Two halves grip the porcelain post of a pole-mounted fuse cutout round its middle. The rear half is fixed to the arm that goes to the pole. The front half is wanted here. Positions are from the post's axis at the grip's mid-height, seen from the front.

- Post: a seat 64 mm across and 33 mm high, under a 1.5 mm rubber liner to be squeezed to 1.25 mm. The fired seat may be 3 mm under size.
- Rear half: its ear is on the left, with its front face 5 mm behind the axis and an M8 bolt 45.5 mm to the left.
- Arm: its flat right side lies 18 mm to the right, with an M8 bolt 59.5 mm behind the axis and 5 mm below mid-height.
- Load: for some milliseconds the fuse's recoil tips the post with 370 N m.
- Outdoors for decades, -40 to +40 °C.
- Yearly need: 20,000.

A strip can wrap the post and also reach the arm, so the band is one stamped and bent piece of S235, 32 x 2 mm, hot-dip galvanised. At 32 mm it just fits the 33 mm seat.

The hoop covers 182° at a bore of 66.5 mm, which leaves the liner its 1.25 mm. On the left an ear stands 10 mm from the rear half's ear. Closing that gap shortens the loop by 10 mm, or 10 / 3.14 = 3.2 mm of diameter, enough for the smallest seat.

On the right there is no second ear. The strip leaves the hoop on a tangent and ends in a 22 mm flat against the arm's side. The band thus pulls straight on the arm, and only the left bolt has to draw the grip tight.

Both holes are 9 mm for M8, and the small bends have an inside radius of one thickness. The recoil tries to bend the ear open; whether it sets must be shown by test.

CAD program (CadQuery, mm):

```python
"""Band."""

from math import cos, radians, sin
import cadquery as cq


def polar(r, angle, centre=(0, 0)):
    return centre[0] + r * cos(radians(angle)), centre[1] + r * sin(radians(angle))


CLEAR = {5: 5.5, 8: 9, 12: 14}
CORE_D = 66.5
BAND_H = 32
SHEET_T = 2
EAR_X, EAR_BOLT_X, EAR_TURN = -54, -45.5, 72
EAR_GAP = 10  # take-up for the fired waist
TAIL_TURN = 20
TAIL_FLAT = 22
TAIL_LOW = 5
ARM_W = 36
BAND_R, EAR_Y, EAR_R = (CORE_D + SHEET_T) / 2, (EAR_GAP + SHEET_T) / 2, 1.5 * SHEET_T
EAR_COS, EAR_SIN = polar(1, EAR_TURN)
EAR_FLAT = ((BAND_R + EAR_R) * EAR_COS - EAR_Y - EAR_R) / EAR_SIN
EAR_L = -EAR_X - (BAND_R + EAR_R) * EAR_SIN - EAR_FLAT * EAR_COS
TAIL_COS, TAIL_SIN = polar(1, TAIL_TURN)
TAIL_RUN = ((BAND_R + EAR_R) * TAIL_COS - EAR_R - (ARM_W + SHEET_T) / 2) / TAIL_SIN
BAND = ((EAR_X, -EAR_Y), 0, SHEET_T, [EAR_L, (-EAR_TURN, SHEET_T), EAR_FLAT, (EAR_TURN + 90 + TAIL_TURN, CORE_D / 2), TAIL_RUN, (-TAIL_TURN, SHEET_T), TAIL_FLAT])
TAIL_BOLT = (ARM_W / 2 + SHEET_T, (BAND_R + EAR_R) * TAIL_SIN + TAIL_RUN * TAIL_COS + TAIL_FLAT / 2, -TAIL_LOW)


def section(start, heading, t, run):
    """The side section of a bent strip."""
    here, way = polar(t / 2, heading + 90, start), heading
    face = cq.Workplane("XY").moveTo(*here)
    back = [(-step[0], step[1]) if isinstance(step, tuple) else step for step in reversed(run)]
    # out along the left side, across the end, and home along the other side
    for leg in (run, back):
        for step in leg:
            if isinstance(step, tuple):
                turn, hand = step[0], 1 if step[0] > 0 else -1
                r = step[1] + t / 2 - hand * t / 2
                centre = polar(r, way + 90 * hand, here)
                middle, here = (polar(r, way - 90 * hand + part * turn, centre) for part in (0.5, 1))
                face = face.threePointArc(middle, here)
                way += turn
            else:
                here = polar(step, way, here)
                face = face.lineTo(*here)
        if leg is run:
            here, way = polar(t, way - 90, here), way + 180
            face = face.lineTo(*here)
    return face.close()


EAR_BOLT = (EAR_BOLT_X, -EAR_Y - SHEET_T / 2, 0)
BOLT_L = EAR_GAP + 2 * SHEET_T

ear_hole = cq.Workplane("XZ", origin=EAR_BOLT).circle(CLEAR[8] / 2).extrude(-BOLT_L)
tail_hole = cq.Workplane("YZ", origin=TAIL_BOLT).circle(CLEAR[8] / 2).extrude(-BOLT_L)

result = section(*BAND).extrude(BAND_H / 2, both=True).cut(ear_hole).cut(tail_hole)
```
